Behind the front batteries of our research car stands a welded hoop. This is its right-hand upright; ten a year.

Heights are from its lower end, which stands on a flat aluminium sole.
- A low cross bar meets its inboard face at 69.2 mm, a middle bar at 259.4 mm.
- At 337.2 mm, on the centreline, a 25.4 mm square aluminium tube with 2 mm walls carries on, leaning inboard at 45 degrees.
- Steel bands round the batteries end on its front face, each with an M6 screw at the height of a bar. The face must stay flat there.

The lower band holds 34 kg and the upper one 17 kg, and the post takes half of each. Reckon with 2 g forward: 334 N at the low screw and 167 N at the upper one. Nobody can reach inside the hoop after welding.

The worst bending is at the foot. Without any help from the rest of the hoop it is 334 x 0.069 + 167 x 0.259 = 66 N m. Square tube of 25.4 x 2 mm in 6061-T6, with its rounded corners, has a modulus of 1,295 mm³, so the stress is 51 MPa. Welding softens this alloy to a yield of about 110 MPa, which still leaves a factor of two.

The lower end is sawn square for the sole. The upper end is sawn at 22.5 degrees, half of the 45 degree turn, so that both tubes show the same section at the joint and their walls meet all round. The outboard side is the longer one.

Two 9 mm holes in the front face take rivet nuts for the band screws. Their countersink lets the heads lie flush, so the bands' tabs bear on the tube itself. No coating is needed.

The part in build123d (millimetres):

```python
"""Right hoop post.

z is the height above the ground, so the lower end lies at z = 192.76; x points outboard and y to the front.
"""

from functools import cache
from math import cos, radians, sin
from build123d import *

Y = Vector(0, 1, 0)
Z = Vector(0, 0, 1)
CUT = Mode.SUBTRACT
T48 = 4.76
RIVET_HOLE, RIVET_SINK = 9, 10
POST = 31.75
RAIL_Z = 449
DECK_Z = 188
HOOP = 25.4
HOOP_WALL = 2
HOOP_KNEE_Z = 530
LOW_BAR_Z = 262
MID_BAR_Z = RAIL_Z + POST / 2 - HOOP / 2


def outline(points, plane=Plane.XY):
    """A closed sketch through points (u, v) or (u, v, corner radius)."""
    with BuildSketch(plane) as sketch:
        with BuildLine():
            Polyline([p[:2] for p in points], close=True)
        make_face()
        for u, v, radius in (p for p in points if len(p) == 3):
            fillet(sketch.vertices().sort_by_distance((u, v, 0))[0], radius)
    return sketch.sketch


def block(length, width, z0, z1, spots=((0, 0),), r=0, mode=Mode.ADD):
    with BuildSketch(Plane.XY.offset(z0)) as sketch:
        with Locations(list(spots)):
            RectangleRounded(length, width, r) if r else Rectangle(length, width)
    extrude(sketch.sketch, z1 - z0, dir=Z, mode=mode)


def square_tube(size, wall, start, end, mitres=(0, 0)):
    """Along z; a mitre lengthens the side toward +x at the end, and shortens it at the start."""
    block(size, size, start - size, end + size, r=wall + 0.5)
    block(size - 2 * wall, size - 2 * wall, start - size, end + size, r=0.5, mode=CUT)
    for z, mitre, keep in zip((start, end), mitres, (Keep.TOP, Keep.BOTTOM)):
        split(bisect_by=Plane((0, 0, z), z_dir=(-sin(radians(mitre)), 0, cos(radians(mitre)))), keep=keep)


def holes(spots, way, d, depth, **more):
    return [{"at": tuple(spot), "along": tuple(way), "d": d, "depth": depth, **more} for spot in spots]


def rivet_holes(spots, way):
    return holes(spots, way, RIVET_HOLE, 6, countersink=RIVET_SINK)


def drill(table):
    """Cuts a table of holes, each with its drill point, thread and countersink."""
    tools = []
    for h in table:
        core, depth = h.get("ream", h["d"]) / 2, h["depth"]
        wall = h["tap"] / 2 if "tap" in h else core
        sink = h["countersink"] / 2 - wall if "countersink" in h else 0
        mouth = [(wall + sink, 0), (wall, sink)] if sink else [(wall, 0)]
        thread = [(wall, h["tap_depth"]), (core, h["tap_depth"])] if "tap" in h else []
        shape = outline([(0, 0), *mouth, *thread, (core, depth), (0, depth + 0.6 * core)], Plane.XZ)
        tools.append(Plane(h["at"], z_dir=h["along"]).location * revolve(shape, Axis.Z, mode=Mode.PRIVATE))
    add(tools, mode=CUT)


HOOP_POST_TUBE = (HOOP, HOOP_WALL, DECK_Z + T48, HOOP_KNEE_Z, (0, 22.5))
HOOP_POST_HOLES = rivet_holes([(0, HOOP / 2, z) for z in (LOW_BAR_Z, MID_BAR_Z)], -Y)


@cache
def make_right_hoop_post():
    with BuildPart() as post:
        square_tube(*HOOP_POST_TUBE)
        drill(HOOP_POST_HOLES)
    return post.part


result = make_right_hoop_post()
```
